- The bottom flange at each end of a load platform's frame; two per platform, 40 a year.
- Datum: x from the centre line, y from the platform's middle, heights from the floor with the platform floating. Landed on its pads, it stands 25 lower.
- Webs stand on it with their lower edges at 62: the end web's outer face at y = 1,950, side webs at x = ±1,195, others at ±237.5 and ±700. Cross ribs stand at y = 1,667.5. All are 10 thick and welded.
- A welder must reach into the cells between the webs from below.
- Two rest pads, 120 x 160, are bolted underneath at x = ±1,190, y = 1,810, by M10 screws at x = ±1,160, y = 1,765 and 1,855. Each carries up to 44 kN.
- A steered drive turns inside a radius of 218 about x = 0, y = 1,500, and passes through this level.
- An air bearing on each side, its middle at x = ±700, y = 1,200, slides out sideways at this level through a pocket 925 long. The plate must stay out of the pocket, which ends at y = 1,662.5.
- Deck edge above: x = ±1,250, y = 2,000. Keep at least 45 off the floor.
- Hands reach under it during service.

The pads settle where the steel must stay. Each lies under a side web, so its 44 kN goes straight up into 160 x 10 of web at 28 MPa, and the plate hardly bends. The plate runs out to the deck's edge so that the whole pad has backing.

S355 of 12 is laser-cut. It gives the pads' M10 screws 12 of thread, and leaves 50 to the floor.

The inner edge has a notch 440 wide that reaches y = 1,745. That is 245 from the steering axis, so the drive passes with 27 to spare. Its corners have a radius of 40.

Two openings a side let the welder reach the rib from inside the cells: 320 x 246 in the outer cell and 280 x 160 in the inner one. The outer one stops 30 short of the pad. The cut edges are broken by 0.4, because hands meet them.

CAD program (CadQuery, mm):

```python
"""End sole. Its underside is at z = 0, which is 50 over the floor with the platform floating."""

import cadquery as cq

EDGE_BREAK = 0.4  # on the cut edges that a hand meets
DECK_W = 2500
DECK_L = 4000
PLATE = 12
BEARING_X, BEARING_Y = 700, 1200
POCKET = 925
POCKET_OUT = BEARING_Y + POCKET / 2
WINDOW_R = 40
PORT = (-230, -250)  # air inlet, from the bearing's middle
HOSE_X = BEARING_X + PORT[0]
SOLE_NOTCH = (220, 1745)
END_PAD_Y = 1810
PAD = (120, 160)
PAD_X, PAD_HOLES = DECK_W / 2 - PAD[0] / 2, [(-30, -45), (-30, 45)]  # under the side webs and out to the deck's edge, so that no load on the deck tips it


def window(points, width, height, radius):
    return cq.Workplane("XY").pushPoints(points).rect(width, height).extrude(PLATE).edges("|Z").fillet(radius)


def make_end_sole(edge=EDGE_BREAK):
    sole = (
        cq.Workplane("XY")
        .center(0, (POCKET_OUT + DECK_L / 2) / 2)
        .rect(DECK_W, DECK_L / 2 - POCKET_OUT)
        .extrude(PLATE)
    )
    notch_start = POCKET_OUT - 100
    sole = sole.cut(
        window([(0, (notch_start + SOLE_NOTCH[1]) / 2)], 2 * SOLE_NOTCH[0], SOLE_NOTCH[1] - notch_start, WINDOW_R)
    )
    # hand holes
    sole = sole.cut(window([(side * 940, END_PAD_Y - 4) for side in (-1, 1)], 320, 246, 15))
    sole = sole.cut(window([(side * (HOSE_X - 20), END_PAD_Y) for side in (-1, 1)], 280, 160, WINDOW_R))
    if edge:
        sole = sole.faces("|Z").edges().chamfer(edge)

    # screw holes, left sharp
    holes = [(side * (PAD_X + x), END_PAD_Y + y) for side in (-1, 1) for x, y in PAD_HOLES]
    return sole.cut(cq.Workplane("XY").pushPoints(holes).circle(10 / 2).extrude(PLATE))


result = make_end_sole()
```
